- Needed: three a year, for an indoor rover. Each fixes a gear motor, with the wheel on its shaft, to the end of a leg tube.
- Datum: the motor's middle line, at the tube's middle plane. x points along the tube, z toward the wheel.
- Motor: can 34.5 mm across; gearbox 37 mm across from z 13 to z 37. The shaft lies 7 mm off the middle, toward -y.
- Tube: 15 × 15 × 1, its end at x 24, centred on the x axis.
- A bearing holder is screwed to the gearbox's face, with a flange 5.5 thick. Its notch, 9 wide and open toward -y from y -18.1, must set the motor's angle.
- Two leads come from the motor's rear end and go into the tube; their plug is 5.9 × 4.8.
- Load: 45 N upward on the tyre at z 92, and 1.3 N m of shaft torque. The tyre starts at z 61.
- The motor must come out for service.

The motor is round and has to come out, so a split ring holds it. Against 1.3 N m the ring needs 1.3 / 0.0173 = 75 N of friction round the can, which two screws across its 2 mm slit supply.

The bore is 34.7 mm for the can and opens to 37.2 at z 13. The gearbox stops on that step, which sets the wheel's position. The ring is 1.5 mm thicker opposite the slit, where it bends most when drawn shut.

The tyre's 45 N at 92 mm is 4.1 N m on the joint with the leg. A gusset joins the ring to the underside of the socket to take it. The socket is 15.3 mm square and 23 deep, and three screws draw its slit shut on the tube.

A tongue 8 mm wide runs along the gearbox into the bearing holder's notch, with 0.5 mm of play each side. The leads enter through an 8 × 5 port in the inner face, just large enough for the plug. It is printed in PETG with the wheel side up, and with supports under the ring, its ears and the gusset, which start 10 mm above the bed, under the socket's screw ridge, which starts 2 mm above it, and in that ridge's 1 mm slit.

CAD program (FreeCAD, mm):

```python
"""Motor bracket A."""

import math
import FreeCAD as App
import Part
from FreeCAD import Vector

GEARBOX_D = 37
GEARBOX_L = 24
CAN_D = 34.5
GEARBOX_FACE = 37  # outboard of the leg tube's middle
CARRIER_FLANGE = 5.5
TUBE = 15
BLOCK, SOCKET_DEEP, SOCKET_PLAY, END_PLAY, SLIT, LEAD = 21, 23, 0.3, 0.1, 1, 0.5
RIDGE_W, RIDGE_TOP, RIDGE_BACK, RIDGE_SCREW_Y, RIDGE_SCREWS = 17, 18, 3.5, 14, (1, 9.5, 18)
HEAD_JAW = 5  # a slit lies this far under the screw heads, which leaves the threads two diameters of plastic
PILOT_D, CLEAR_D = 2.4, 3.4  # for 2.9 mm thread-forming screws: where the thread bites, and the free way under the head
END_SEAT = 24
WIRE_ROOM = 11
RING_D, RING_IN, RING_OUT, RING_PLAY, RING_SLIT = 43, -0.5, 21, 0.2, 2
RING_BACK = 1.5  # the ring is this much thicker opposite its slit, where it bends most
EAR_ANGLE, EAR_TOP, EAR_JAW, EAR_SCREW_R, EAR_SCREWS = 58, 28, 8, 24.5, (6.5, 16)
GUSSET_ANGLE, GUSSET_L = 72, 38
TONGUE_W, TONGUE_T = 8, 3.3  # clocks the bearing carrier


def sin(degrees):
    return math.sin(math.radians(degrees))


def cos(degrees):
    return math.cos(math.radians(degrees))


def prism(points, z, height):
    """An upright prism over a polygon of (x, y) points."""
    corners = [Vector(x, y, z) for x, y in points]
    return Part.Face(Part.makePolygon(corners + corners[:1])).extrude(Vector(0, 0, height))


def square(x, size):
    """A square wire across the x axis."""
    h = size / 2
    corners = [Vector(x, -h, -h), Vector(x, h, -h), Vector(x, h, h), Vector(x, -h, h)]
    return Part.makePolygon(corners + corners[:1])


def bore(d, deep):
    """A hole from z = 0 downward, with a lead-in at its open end."""
    r = d / 2
    hole = Part.makeCylinder(r, deep, Vector(0, 0, -deep))
    return hole.fuse(Part.makeCone(r, r + LEAD, LEAD, Vector(0, 0, -LEAD)))


def socket_ridge():
    """The ridge over a tube socket. The tube ends at x = 0 and leaves toward +x."""
    return prism(
        [
            (-RIDGE_BACK, 0),
            (SOCKET_DEEP, 0),
            (SOCKET_DEEP, RIDGE_TOP - 1),
            (SOCKET_DEEP - 1, RIDGE_TOP),
            (-RIDGE_BACK + 2, RIDGE_TOP),
            (-RIDGE_BACK, RIDGE_TOP - 2),
        ],
        -RIDGE_W / 2,
        RIDGE_W,
    )


def socket_room(slit_back):
    """What a socket takes out: the tube's room with its lead-in, the slit, and three screw holes across it."""
    size = TUBE + SOCKET_PLAY
    room = Part.makeBox(SOCKET_DEEP + END_PLAY, size, size, Vector(-END_PLAY, -size / 2, -size / 2))
    lead_in = Part.makeLoft([square(SOCKET_DEEP - LEAD, size), square(SOCKET_DEEP, size + 2 * LEAD)], True, True)
    slit = Part.makeBox(slit_back + SOCKET_DEEP, RIDGE_TOP + 1, SLIT, Vector(-slit_back, 0, RIDGE_W / 2 - HEAD_JAW - SLIT))
    screws = []
    for x in RIDGE_SCREWS:
        head = Vector(x, RIDGE_SCREW_Y, RIDGE_W / 2)
        screws.append(Part.makeCylinder(CLEAR_D / 2, HEAD_JAW + SLIT / 2, head, Vector(0, 0, -1)))
        screws.append(Part.makeCylinder(PILOT_D / 2, RIDGE_W, head, Vector(0, 0, -1)))
    return room.multiFuse([lead_in, slit] + screws).removeSplitter()


EAR = App.Placement(Vector(0, 0, 0), App.Rotation(Vector(0, 0, 1), EAR_ANGLE)).toMatrix()  # x runs out along the slit of the motor ring
PORT_S = END_SEAT - 2.5  # where the motor leads enter the bracket


def make_motor_bracket_a():
    """A split ring round the motor at the origin; the tube leaves along +x, the wheel lies toward +z."""
    step = GEARBOX_FACE - GEARBOX_L
    ring_l = RING_OUT - RING_IN
    ring = Part.makeCylinder((RING_D + RING_BACK) / 2, ring_l, Vector(-RING_BACK / 2, 0, RING_IN)).transformed(EAR)
    block_l = END_SEAT + SOCKET_DEEP - CAN_D / 2 + 1.5
    block = Part.makeBox(block_l, BLOCK, BLOCK, Vector(END_SEAT + SOCKET_DEEP - block_l, -BLOCK / 2, -BLOCK / 2))
    # a gusset under the socket takes the overhung wheel
    gusset = prism(
        [
            (0, 0),
            (RING_D / 2 * cos(GUSSET_ANGLE), -RING_D / 2 * sin(GUSSET_ANGLE)),
            (GUSSET_L, -BLOCK / 2),
            (GUSSET_L, 0),
        ],
        RING_IN,
        BLOCK / 2 - RING_IN,
    )
    ear = Part.makeBox(EAR_TOP, 2 * EAR_JAW, ring_l, Vector(0, -EAR_JAW, RING_IN)).transformed(EAR)
    seat = Vector(END_SEAT, 0, 0)
    bracket = ring.multiFuse([block, gusset, ear, socket_ridge().translated(seat)]).removeSplitter()
    bracket = bracket.cut(socket_room(RIDGE_BACK + 1).translated(seat))

    # tongue
    tongue_l = GEARBOX_L + CARRIER_FLANGE - LEAD
    tongue = Part.makeBox(TONGUE_W, TONGUE_T, tongue_l, Vector(-TONGUE_W / 2, -(GEARBOX_D + RING_PLAY) / 2 - TONGUE_T, step))
    tongue = tongue.makeChamfer(LEAD, [e for e in tongue.Edges if e.CenterOfMass.z > step + tongue_l - 0.01])
    bracket = bracket.fuse(tongue).removeSplitter()

    bracket = bracket.cut(Part.makeCylinder((CAN_D + RING_PLAY) / 2, 2 * RING_OUT, Vector(0, 0, -RING_OUT)))
    # the gearbox stops on this step
    bracket = bracket.cut(bore(GEARBOX_D + RING_PLAY, RING_OUT - step).translated(Vector(0, 0, RING_OUT)))
    slit = Part.makeBox(EAR_TOP + 1, RING_SLIT, 3 * RING_OUT, Vector(0, EAR_JAW - HEAD_JAW - RING_SLIT, -1.5 * RING_OUT))
    bracket = bracket.cut(slit.transformed(EAR))
    for z in EAR_SCREWS:
        head = Vector(EAR_SCREW_R, EAR_JAW, z)
        clear = Part.makeCylinder(CLEAR_D / 2, HEAD_JAW + SLIT, head, Vector(0, -1, 0))
        pilot = Part.makeCylinder(PILOT_D / 2, 2 * EAR_JAW + 1, head, Vector(0, -1, 0))
        bracket = bracket.cut(clear.fuse(pilot).transformed(EAR))
    # the motor leads enter from the inner face
    port_l, port_w = 2 * (END_SEAT - PORT_S), WIRE_ROOM - 3
    port = Part.makeBox(port_l, port_w, BLOCK, Vector(PORT_S - port_l / 2, -port_w / 2, WIRE_ROOM / 2 - BLOCK))
    return bracket.cut(port).removeSplitter()


result = make_motor_bracket_a()
Part.show(result)
```
